On the door of a wall safe, one of these guides a slide and stops its stroke, and another is the pivot of the lever that blocks the lock, so 4,000 are needed a year. Above the door's face, the slide is 2.66 mm thick, lies 5.7 mm up and has a slot 8.3 mm wide, covered by a 1.6 mm washer; the lever is 4.76 mm thick, lies 4.7 mm up and has an 8 mm bore. The door has seats of 12.1 mm, 3 mm deep for the slide's post and 4 mm for the lever's; the slide strikes its post with 400 N, and a wrench on the knob puts 1,450 N on the lever's.

Both places add up to the same shoulder height, 5.7 + 3 and 4.7 + 4 = 8.7 mm above the seat's floor, so one post serves both. It is turned from S235, which welds well to the door.

The foot is 12 mm thick, the running part 7.9 mm and kept free of paint. That gives 0.4 mm of play in the slot and 0.1 in the lever's bore. Between shoulder and clip groove lie 5 mm: enough for the lever with 0.24 mm to spare, or for slide and washer with 0.74. A standard clip for a 6 mm groove holds either.

The lever's 1,450 N acts 2.4 mm above the shoulder. On 7.9 mm that is 1,450 × 2.4 / 48 mm³, about 72 MPa. At the door's face, on 12 mm, it is about 60. Chamfers at both ends help it into the seat and the parts over it.

CAD program (CadQuery, mm):

```python
"""Short post."""

import cadquery as cq

STUD_D = 12
SEAT_L = 3
MAIN_Z = 5.7
RUN_D = 7.9
POST_SHOULDER = SEAT_L + MAIN_Z
SHORT_ROOM = 5
POST_END = 2.5
CLIPS = {5: (11, 0.7), 6: (12, 0.7), 8: (16, 1), 10: (20, 1.2)}  # DIN 6799, by groove: outside, thickness


def turned(profile):
    """A piece of revolution about z, from its (diameter, z) corners."""
    return (
        cq.Workplane("XZ")
        .polyline([(d / 2, z) for d, z in profile])
        .close()
        .revolve(360, (0, 0, 0), (0, 1, 0))
    )


def groove(shaft, size, z):
    """Corners of a DIN 6799 clip groove that begins at z."""
    end = z + CLIPS[size][1] + 0.05
    return [(shaft, z), (size, z), (size, end), (shaft, end)]


room = SHORT_ROOM

top = POST_SHOULDER + room + POST_END

result = turned([(0, 0), (STUD_D - 1, 0), (STUD_D, 0.5), (STUD_D, POST_SHOULDER), (RUN_D, POST_SHOULDER),
                 *groove(RUN_D, 6, POST_SHOULDER + room), (RUN_D, top - 0.4), (RUN_D - 0.8, top), (0, top)])
```
